A road roller with a 6 mm bore turns on this fixed part, which also holds two side plates 55 mm apart in a pipe crawler's track frame. Taking the inner plate's inside face as zero, the roller runs from 0.2 to 54.8 mm, and each plate has a 3.4 mm hole on the roller's axis, the inner plate being 3 mm thick and the outer 2 mm. In the worst case the crawler's whole 31 N rests on one roller; dust and damp reach the running surface, there is no lubrication, and 300 are needed a year.

The part is both a bearing journal and a distance piece. I turn it from 303 stainless bar, which resists rust under the roller and cuts freely.

At 5.9 mm it leaves 0.1 mm of running clearance in the roller. With 31 N at mid-span, the bending stress is 31 x 55 / 4 / 20.2 = 21 MPa, so strength doesn't set the diameter. The end threads do: an M3 thread leaves a wall of 1.45 mm.

The length is exactly 55 mm, and the square ends set the plates' distance. Each end is tapped 9 mm deep. That takes a 10 mm screw through the inner plate or an 8 mm one through the outer plate without bottoming.

The end edges are broken by 0.3 mm, so the roller slides on without scraping its bore.

The model, in CadQuery:

```python
"""Roller pin."""

import cadquery as cq

EDGE = 0.3
THREAD_PITCH = {2: 0.4, 2.5: 0.45, 3: 0.5, 4: 0.7, 5: 0.8}
SPACER_L = 55
END_TAP = 9
ROLLER_PIN_D = 5.9


def drilled_depth(size, depth):
    return depth + 3 * THREAD_PITCH[size]


def tap_drill(size):
    return round(size - THREAD_PITCH[size], 2)


def drilled_hole(d, depth):
    """A blind hole from z = 0 down, with the drill's point."""
    return (
        cq.Workplane("XZ")
        .polyline([(0, -depth - 0.3 * d), (d / 2, -depth), (d / 2, 0), (0, 0)])
        .close()
        .revolve(360, (0, 0), (0, 1))
    )


def blind_thread(size, depth):
    """A tapped hole from z = 0 down, with its drilled run-out."""
    core = drilled_hole(tap_drill(size), drilled_depth(size, depth))
    return core.union(cq.Workplane("XY").circle(size / 2).extrude(-depth))


d = ROLLER_PIN_D
length = SPACER_L
size = 3
depth = END_TAP

thread = blind_thread(size, depth)

result = (
    cq.Workplane("XY")
    .circle(d / 2)
    .extrude(length)
    .faces("<Z or >Z")
    .edges()
    .chamfer(EDGE)
    .cut(thread.mirror("XY"))
    .cut(thread.translate((0, 0, length)))
)
```
